The boom bracket of our toy excavator sits partly over the swing gear, where nothing can support it from below. Design the piece that carries it across. Measure x rearwards and y to the right from the swing axis, z up from the tops of four deck posts.

The posts, cored for 2.6 mm tapping screws, stand at x 0, y ±46.5 and x -40, y ±23. The bracket stands on four feet at x -46 and -10, y -47 and -5, each with an M3 screw from above. When digging, the boom can tilt it fore and aft with 4.4 N m.

Screw heads on the gear come up to z -1.9, and the body's floor is at z 5.5. A 5.8 mm boss hangs from that floor to z 0 at x -28, y 19. Round the axis, a fork reaching to x -3 and the slip ring's leads pass through. Quantity: 20,000 a year.

The tilting moment acts on feet 36 mm apart: 4.4 N m / 36 mm = 122 N, or 61 N a screw. The worst foot is near the middle of the 93 mm span between the side posts. Taking a strip 30 mm wide and 3 mm thick, 61 x 93 / 4 = 1,420 N mm gives about 32 MPa. Mild steel carries that easily and bends less than 0.1 mm, and 3 mm fits under the floor.

So it is a flat plate, pierced and blanked from zinc-coated strip. The four bracket holes are then drilled and tapped M3 in the plate itself, which saves nuts that nobody could reach.

The rear edge is cut back to x -4.5 between the side posts, which clears fork and leads. Four 3.2 mm holes take the post screws, and a 7.5 mm hole lets the hanging boss through.

The model, in FreeCAD:

```python
"""Boom plate. Rests on four deck posts and carries the boom bracket's feet across the swing gear; tapped M3."""

import math
import FreeCAD as App
import Part
from FreeCAD import Vector

CAB_SCREWS = [(13, 34), (13, 76), (-28, 19)]
BOOM_Y = -26.0
BRACKET_SCREWS = [(x, BOOM_Y + s * 21) for x in (-46, -10) for s in (-1, 1)]
BOOM_PLATE = [(-52, -53, 4), (4.8, -53, 3), (4.8, -41.5, 2), (-4.5, -38, 3), (-4.5, 38, 3), (4.8, 41.5, 2), (4.8, 52, 3), (-8, 52, 4), (-52, 28, 4)]
BOOM_PLATE_SCREWS = [(0, -46.5), (0, 46.5), (-40, -23), (-40, 23)]
BOOM_PLATE_T = 3.0


def outline(corners):
    """The face through corners (x, y, fillet)."""
    points, arcs, edges = [Vector(x, y, 0) for x, y, radius in corners], [], []
    for k, (x, y, radius) in enumerate(corners):
        tip = points[k]
        come = (tip - points[k - 1]).normalize()
        go = (points[(k + 1) % len(points)] - tip).normalize()
        turn = math.atan2(come.cross(go).z, come.dot(go))
        leg = radius * math.tan(abs(turn) / 2)
        middle = tip + (go - come).normalize() * (radius * (1 / math.cos(turn / 2) - 1))
        arcs.append((tip - come * leg, middle, tip + go * leg))
    for (start, middle, end), following in zip(arcs, arcs[1:] + arcs[:1]):
        edges.append(Part.Arc(start, middle, end).toShape())
        edges.append(Part.LineSegment(end, following[0]).toShape())
    return Part.Face(Part.Wire(edges))


BOOM_PLATE_HOLES = [(CAB_SCREWS[2], 7.5), *((at, 3.2) for at in BOOM_PLATE_SCREWS)]
corners = BOOM_PLATE
holes = BOOM_PLATE_HOLES + [(at, 3.0) for at in BRACKET_SCREWS]
thickness = BOOM_PLATE_T

plate = outline(corners).extrude(Vector(0, 0, thickness))
for (x, y), d in holes:
    plate = plate.cut(Part.makeCylinder(d / 2, thickness + 2, Vector(x, y, -1)))

result = plate
Part.show(result)
```
